In a drone's camera gimbal, this arm links the roll motor to the pitch motor; both motors are 14 mm across with two M1.6 screws 9 mm apart. Their axes cross at right angles at the datum point. The roll motor's face lies 12.9 mm behind that point, and the pitch motor's base lies 13.6 mm to its left, facing it. Between them turns a camera barrel of 9.4 mm radius, which ends 12.3 mm left of the point; its square front sweeps a radius of 12.9 mm, from 35 degrees above level to 115 below. Leads of about 1 mm come through the roll motor's hollow shaft and must reach the pitch motor's shaft out of sight. Camera and pitch motor weigh under 20 g together, but any springing of the arm shows in the picture. We build 30,000 a year.

The load is small, so stiffness and lead routing set the shape. I hold the barrel from one end only, with an L in glass-filled nylon, which is stiff for its weight. A fork would add a second bearing and more mass on the roll axis.

The short leg of the L is a bar behind the barrel, about 1.4 mm thick under the roll motor's screws and 2 mm clear of the barrel. The screws lie above and below the shaft, which leaves the way to the side free for the leads.

The long leg is a tray 5.3 mm deep beside the barrel, with its face 0.3 mm from the barrel's end. Its inner side has a 1 mm recess that centres the pitch motor on a 1.4 mm floor. Its outer side is hollow: the leads lie there, and a 1 mm step round the rim takes a lid. The tray's rim also stiffens it.

CAD program (CadQuery, mm):

```python
"""Roll arm. An L: the flat-sided tray beside the barrel, and the bar behind it.
The datum point, where the motors' axes cross, lies at x 24, y 0, z 26.6; x points backward, y to the right and z up."""

import math
import cadquery as cq

DRAFT = 0.6  # degrees, on the tray's walls, outside and in its hollow
BARREL_X, BARREL_Z, BARREL_R = 24, 26.6, 9.4
SUPPORT_Y = (-17.9, -12.6)
GM_D = 14
GM_BORE = 3
GM_BOLT_R = 4.5
GM_PLATE = 1.4  # what its screws pass through
ROLL_FACE = 36.9
SUPPORT_END = 37.4


def tan(degrees):
    return math.tan(math.radians(degrees))


def motor_holes(seat, spots, depth):
    """Two screw holes and the way for the leads, in a gimbal motor's seat."""
    return seat.pushPoints(spots).circle(1.8 / 2).moveTo(0, 0).circle((GM_BORE + 0.6) / 2).extrude(depth)


PITCH_BASE = SUPPORT_Y[1] - 1
SUPPORT_FLOOR = PITCH_BASE - GM_PLATE
COVER_T = 1


def support_outline(inset=0.0):
    """The tray's outline in z and x, moved inward by inset."""
    r = BARREL_R - inset
    low, high = BARREL_Z - r, BARREL_Z + r
    front, back = BARREL_X - r, SUPPORT_END - inset
    return (
        cq.Sketch()
        .polygon([(low, front), (high, front), (high, back), (low, back), (low, front)])
        .vertices("<Y").fillet(r - 0.05)
        .reset()
        .vertices(">Y").fillet(2.2 - inset)
        .reset()
    )


def support_slab(inset, start, end):
    """The tray's outline from start to end, narrowing by its draft."""
    height = end - start
    top = support_outline(inset + height * tan(DRAFT)).moved(cq.Location((0, 0, height)))
    return cq.Workplane("ZX", origin=(0, start, 0)).placeSketch(support_outline(inset), top).loft(ruled=True)


out, inner = SUPPORT_Y
reach = GM_D / 2 + 1.3

arm = support_slab(0, out, inner).faces("<Y").edges().fillet(0.5)

# The bar: its outline in y and z, and its drafted thickness in x and y
bar_outline = (
    cq.Sketch()
    .polygon([
        (inner - 0.5, BARREL_Z - reach - 0.1),
        (reach, BARREL_Z - reach + 0.15),
        (reach, BARREL_Z + reach - 0.15),
        (inner - 0.5, BARREL_Z + reach + 0.1),
        (inner - 0.5, BARREL_Z - reach - 0.1),
    ])
    .vertices(">X").fillet(reach - 0.5)
    .reset()
)
bar_front, bar_back = ROLL_FACE - GM_PLATE - 0.12, SUPPORT_END - 0.15
narrowing = (reach - inner + 0.5) * tan(0.55)
bar_thickness = (
    cq.Workplane("XY")
    .polyline([
        (bar_front, inner - 0.5),
        (bar_back, inner - 0.5),
        (bar_back - narrowing, reach),
        (bar_front + narrowing, reach),
    ])
    .close()
    .extrude(60)
)
bar = cq.Workplane("YZ", origin=(30, 0, 0)).placeSketch(bar_outline).extrude(15).intersect(bar_thickness)
arm = arm.union(bar)

# The cover's recess and the hollow
arm = arm.cut(cq.Workplane("ZX", origin=(0, out, 0)).placeSketch(support_outline(1.1)).extrude(COVER_T))
arm = arm.cut(support_slab(1.7, out, SUPPORT_FLOOR))

# The pitch motor's seat, its holes and the way for the leads
arm = arm.cut(
    cq.Workplane("ZX", origin=(BARREL_X, PITCH_BASE, BARREL_Z))
    .circle((GM_D + 0.2) / 2)
    .extrude(inner + 1 - PITCH_BASE)
)
arm = arm.cut(motor_holes(
    cq.Workplane("ZX", origin=(BARREL_X, SUPPORT_FLOOR, BARREL_Z)),
    [(-GM_BOLT_R, 0), (GM_BOLT_R, 0)],
    inner - SUPPORT_FLOOR,
))
lead_start, lead_end = BARREL_X + GM_D / 2 - 1, ROLL_FACE - 2
arm = arm.cut(
    cq.Workplane("ZX", origin=((lead_start + lead_end) / 2, SUPPORT_FLOOR, BARREL_Z))
    .rect(4, lead_end - lead_start)
    .extrude(inner - SUPPORT_FLOOR)
)

# The seat on the roll motor's bell; its screws lie above and below the leads' way to the side tray.
arm = arm.cut(cq.Workplane("YZ", origin=(ROLL_FACE, 0, BARREL_Z)).circle((GM_D + 0.2) / 2).extrude(2))
arm = arm.cut(motor_holes(
    cq.Workplane("YZ", origin=(ROLL_FACE - 2.5, 0, BARREL_Z)),
    [(0, -GM_BOLT_R), (0, GM_BOLT_R)],
    2.5,
))

result = arm
```
